This single-use vessel holds a watery sample while a centrifuge packs its deposit into a conical bottom. Heights are from the flat holder floor it stands on.

- Enters holes 16.3 to 17.5 mm across and 85 mm deep; at most 18 mm wide above them and 115 mm tall.
- Takes a plug cap: bore 14.55 mm, gauged 1 mm below the mouth; the plug reaches 6 mm deep and its flange stops on the mouth.
- Holds 12 mL with 6 mm free.
- 0.5 mL stands at least 8 mm deep; a 6 mm wide strip gets within 2 mm of the bottom.
- Shows 0.5, 1, 2.5, 5 and 10 mL from any side.
- Spinning presses it onto the floor, sometimes bare and hard, with 193 N. Liquid pressure is 1.23 MPa at the bottom and zero at the surface.
- Clear, at most 5 g, wiped with dilute bleach.
- 10 million a year.

The plug's bore and the tightest hole differ by only 0.87 mm a side, so under the rim the barrel is 16.15 mm outside with a 0.8 mm wall. Clear polystyrene, injection moulded, suits the volume and keeps the tube near 4 g.

Below a shoulder at 37 mm, a blunt cone of 4.4° a side makes 0.5 mL stand 9.4 mm deep and still admits the strip. At 103 mm tall, 12 mL leaves 7.3 mm free.

The tip is 1.8 mm thick, twice the cone's wall, because on a hard floor all 193 N passes through a flat pip 2 mm across, at 61 MPa. That case needs a spin test.

The rim, 17.5 mm across, backs up the plug's lead-in, which would otherwise leave a 0.22 mm edge.

An unsplit cavity avoids a side seam, so the barrel has 0.45° of draft. The volume rings are 0.07 mm steps on the cone, running out towards the mouth. On the barrel they are only 0.02 mm high, to slip out of the cavity.

The part in build123d (millimetres):

```python
"""Tube."""

import math
from build123d import *

LENGTH = 103
BARREL_D = 16.15  # under the rim; goes into 16x100 rack and rotor holes, 16.3 to 17.5
SHOULDER_D = 15.14
SHOULDER_Z = 37
CONE_ANGLE = 4.4  # a side
CROWN_R = 7
KNUCKLE_R = 4
RIM_D = 17.5  # within the 18 of a 16x100 tube's cap
RIM_H = 1.5
RIM_DRAFT = 2
RIM_R = 0.25  # at its root and on both outer edges
PIP_D = 2  # the spinning tube stands on this end in a holder with no cushion; drawn flat
PIP_H = 0.4
PIP_DRAFT = 30
BORE_D = 14.55  # seat of a plug cap for 16 mm tubes, held within 0.1
LEAD_H = 1  # lead-in for the plug
LEAD_ANGLE = 30
CONE_WALL = 0.9  # thins to 0.8 at the mouth
TIP_WALL = 1.8  # bears the spin load, up to 195 N, on the pip alone
FLOOR_R = 4.5  # blends the thick tip into the cone's wall
MARKS_ML = (0.5, 1, 2.5, 5, 10)
CONE_MARK = (0.07, 1.8)  # keeps 2 degrees of draft
BARREL_MARK = (0.02, 0.3)  # a fine line that leaves the barrel its full draft, low enough to slip out of the cavity
RIM_Z = LENGTH - RIM_H
MOUTH_D = BORE_D + 2 * LEAD_H * math.tan(math.radians(LEAD_ANGLE))


def tan(degrees):
    return math.tan(math.radians(degrees))


def outside_r(z):
    """Radius of the cone or the barrel at height z."""
    slope = tan(CONE_ANGLE) if z < SHOULDER_Z else (BARREL_D - SHOULDER_D) / 2 / (RIM_Z - SHOULDER_Z)
    return SHOULDER_D / 2 + slope * (z - SHOULDER_Z)


def half_section(tip_z, crown_r, wall, upper):
    """Crown, knuckle and cone, one wall inside the outer face, then on through the upper points."""
    with BuildSketch() as section:
        Polygon((0, 0), (outside_r(0) - wall, 0), (SHOULDER_D / 2 - wall, SHOULDER_Z), *upper, (0, LENGTH), align=None)
        with BuildSketch(mode=Mode.INTERSECT):
            with Locations((0, tip_z + crown_r)):
                Circle(crown_r)
                Rectangle(2 * RIM_D, LENGTH, align=(Align.CENTER, Align.MIN))
        fillet(section.vertices().sort_by(Axis.Y)[1], KNUCKLE_R - wall)
    return section.sketch


def bore_room():
    """The room inside the tube, up to the mouth."""
    mouth = [(BORE_D / 2, LENGTH - LEAD_H), (MOUTH_D / 2, LENGTH)]
    with BuildPart() as bore:
        with BuildSketch(Plane.XZ):
            add(half_section(PIP_H + TIP_WALL, FLOOR_R, CONE_WALL, mouth))
        revolve(axis=Axis.Z)
    return bore.part


def level(bore, ml):
    """The height to which so many millilitres fill the bore."""
    low, high = 0, LENGTH
    while high - low > 0.01:
        z = (low + high) / 2
        held = bore.split(Plane.XY.offset(z), Keep.BOTTOM).volume / 1000
        low, high = (z, high) if held < ml else (low, z)
    return round(z, 1)


bore = bore_room()
levels = [level(bore, ml) for ml in MARKS_ML]
rim = [(BARREL_D / 2, RIM_Z), (RIM_D / 2 - RIM_H * tan(RIM_DRAFT), RIM_Z), (RIM_D / 2, LENGTH)]
with BuildPart() as tube:
    # Tip, cone, barrel and rim
    with BuildSketch(Plane.XZ) as outside:
        add(half_section(PIP_H, CROWN_R, 0, rim))
        fillet(outside.vertices().sort_by(Axis.X)[-3:], RIM_R)
    revolve(axis=Axis.Z)
    # Graduations
    with BuildSketch(Plane.XZ):
        for z in levels:
            height, run_out = CONE_MARK if z < SHOULDER_Z else BARREL_MARK
            low, high = z - height, z + run_out
            Polygon((0, low), (outside_r(low), low), (outside_r(z) + height, z), (outside_r(high), high), (0, high), align=None)
    revolve(axis=Axis.Z)
    # Gate pip
    with BuildSketch():
        Circle(PIP_D / 2)
    extrude(amount=TIP_WALL, taper=-PIP_DRAFT)
    # Bore
    add(bore, mode=Mode.SUBTRACT)

result = tube.part
```
